A furnace's lid hangs on an arm, and the arm's box-shaped head is fixed on a column. Inside the head a steel sleeve, 170 outside, fits over the column. We need the piece that holds the sleeve's lower end in the head.

Datum: the sleeve's axis at its lower end, x along the arm. The head's two upright side plates have inner faces 190 to each side. Their bottom edges are level at the datum height from x = −115 to 115, then slope up, and curved covers start there. All neighbours are of weldable steel.

The lid's overhang pushes the sleeve's end along x with 19 kN. With the lid down, a fixed guide is only 10 below the datum, so nothing may hang down. Forty a year.

The load lies in one plane, so a flat plate carries it best. It fills the space exactly, 230 × 380, and is welded to both side plates and to the sleeve in a 170.2 hole. Nothing reaches below the datum.

The weakest place is beside the hole, where two strips 30 wide remain. The plate works as a beam between the side plates: 19,000 × 380 / 4 = 1.8 kN m. The strips are 200 apart, so each takes 9 kN, and at 12 thick that is 25 MPa. S235 has plenty in hand, even before counting the sleeve, which stiffens the hole.

Outline and hole are profile-cut together, which keeps the sleeve centred between the sides.

CAD program (CadQuery, mm):

```python
"""Head floor."""

import cadquery as cq

SIDE_Y = 190
HEAD_HALF = 175
HEAD_CHAMFER = (60, 55)
HEAD_FLOOR_T = 12
HEAD_SLEEVE_D = 170

result = (
    cq.Workplane("XY")
    .rect(2 * (HEAD_HALF - HEAD_CHAMFER[0]), 2 * SIDE_Y)
    .circle((HEAD_SLEEVE_D + 0.2) / 2)
    .extrude(HEAD_FLOOR_T)
)
```
